A rotary axis for light milling needs a housing for its spindle, under 1 kg, 1,000 a year. Measured from the housing's rear face and the spindle axis, two sealed bearings of 55 mm outside and 13 mm width have their front faces 77 and 13 mm ahead, and a 300 N preload presses their outer rings toward each other; a 54 mm spindle hub turns from 78 mm ahead onward. The foot's seat is 46 mm below the axis, with M6 screws at 32 x 50 mm, centred 40 mm ahead, reaching in 13 mm, and a motor plate on the rear face has M6 screws on a 52 mm square about the axis, reaching in 12 mm. Chuck screws with 13 mm heads on an 84 mm circle, starting 86 mm ahead, must draw back past the sides and top. Cutting loads the front bearing with 820 N and the rear with 570 N, among dry chips.

Weight decides the material. The block has about 285 cm3, which is 0.77 kg in aluminium 6061 and about 2 kg in iron. It is milled from bar and anodised, with the bearing seats masked.

The chuck screws' heads reach in to 42 - 6.5 = 35.5 mm from the axis. The block therefore stops at 35 mm on both sides and at the top, which leaves 7.5 mm of wall beside and above the seats.

Both seats are bored 54.98 mm, a press fit, and a 49 mm bore between them leaves the two shoulders that take the preload. The rear seat is 13 mm deep, so that bearing ends flush. The front seat is 16 mm deep in an 80 mm block, so the spindle's hub enters the opening by 2 mm with 0.5 mm of gap, and keeps chips off the bearing.

The M6 holes have 15 mm of thread, 2.5 times the diameter, because aluminium threads are weak.

The model, in CadQuery:

```python
"""Bearing block. The rear face is y = 0, ahead is -y, and the spindle axis lies at z = 65, above the underside of the foot."""

import cadquery as cq

CENTRE_HEIGHT = 65
FOOT_T = 20
BLOCK_W, BLOCK_L, TOP = 70, 80, 100
FOOT_SCREWS, PLATE_SCREWS = (32, 50), (52, 52)  # M6
BED_Z = FOOT_T - 1  # floor of the channel that lines the block up with the edges of the foot
TAPS = {3: (2.5, 7, 10), 5: (4.2, 8, 8), 6: (5, 15, 19), 8: (6.8, 15, 20)}  # core, thread depth, drilled depth
BEARING_W = 13
HOUSING_D = 54.98
SHOULDER_D = 49
FRONT_BEARING, REAR_BEARING = 3 - BLOCK_L, -BEARING_W  # their front faces


def tapped(points, size):
    core, thread, depth = TAPS[size]
    return points.cboreHole(core, size, thread, depth)


block = (
    cq.Workplane("XY", origin=(0, -BLOCK_L / 2, BED_Z))
    .box(BLOCK_W, BLOCK_L, TOP - BED_Z, centered=(True, True, False))
    .faces("<Y")
    .workplane(origin=(0, -BLOCK_L, CENTRE_HEIGHT))
    .cboreHole(SHOULDER_D, HOUSING_D, BLOCK_L + FRONT_BEARING + BEARING_W)
    .faces(">Y")
    .workplane(origin=(0, 0, CENTRE_HEIGHT))
    .hole(HOUSING_D, -REAR_BEARING)
)
block = tapped(
    block.faces(">Y").workplane(origin=(0, 0, CENTRE_HEIGHT)).rarray(*PLATE_SCREWS, 2, 2), 6
)
block = tapped(
    block.faces("<Z").workplane(origin=(0, -BLOCK_L / 2, BED_Z)).rarray(*FOOT_SCREWS, 2, 2), 6
)

result = block
```
